Design the support for one end of a 2 mm steel axle under a small desk toy. The axle turns 5.5 mm below the underside of a 3 mm plate and 9.5 mm above the desk. Directly over it, the plate's long edge has a notch 11.2 mm wide and 3 mm deep; the plate ends 14 mm beyond the axle. At one of its two long edges, the plate's corners have a 5 mm radius. Each support carries about 0.6 N at under 50 turns a minute, but one of the four has a drive belt pulling beside it and carries 3 N. It works in a dry classroom and must clear the desk. The yearly need is 8,000.

With 3 N on a 2 mm axle, a 3 mm thick plate sees 3/(2 × 3) = 0.5 MPa, so the axle can run directly in plywood without a bush. The bracket is laser-cut, and its 2.3 mm hole leaves 0.3 mm of play.

An 11 × 3 mm tab fills the notch and ends flush with the plate's top. Beside it, the bracket's upper edge butts against the underside for glue. The piece reaches 7 mm to one side of the axle and 13 mm to the other, stopping 1 mm short of the plate's end; the long side gives a 7.5 mm shoulder. Under the plate's two 5 mm corners, the bracket's outer edge stands out 1.4 mm past the curve; sand it back to the curve once the glue is dry.

Below the axle it goes down 7 mm, which leaves 2.5 mm above the desk. The lower corners have a 5 mm radius.

CAD program (build123d, mm):

```python
"""Axle bracket."""

from build123d import *

PLY = 3
BASE_TOP = 18
BASE_UNDER = BASE_TOP - PLY
AXLE_TURN = 2.3
WHEEL_D = 19
AXLE_Z = WHEEL_D / 2
BRACKET_IN, BRACKET_OUT, BRACKET_DROP, BRACKET_TAB = 7, 13, 7, 11  # about the axle


def outline(*corners):
    """A flat shape through corners (x, y), or (x, y, radius) where they are rounded."""
    with BuildSketch() as shape:
        Polygon(*[corner[:2] for corner in corners], align=None)
        for x, y, radius in (corner for corner in corners if len(corner) == 3):
            fillet(shape.vertices().sort_by_distance((x, y, 0))[0], radius)
    face = shape.face()
    return face if face.normal_at().Z > 0 else -face


def bracket_sketch(top, *radius):
    """About the axle, with +x toward the end of the base."""
    with BuildSketch() as plate:
        add(outline((-BRACKET_IN, -BRACKET_DROP, 5), (BRACKET_OUT, -BRACKET_DROP, 5), (BRACKET_OUT, top, *radius), (-BRACKET_IN, top, *radius)))
        Circle(AXLE_TURN / 2, mode=Mode.SUBTRACT)
    return plate.sketch


top = BASE_UNDER - AXLE_Z
with BuildPart() as bracket:
    with BuildSketch():
        add(bracket_sketch(top))
        with Locations((0, top + PLY / 2)):
            Rectangle(BRACKET_TAB, PLY)
    extrude(amount=PLY)

result = bracket.part
```
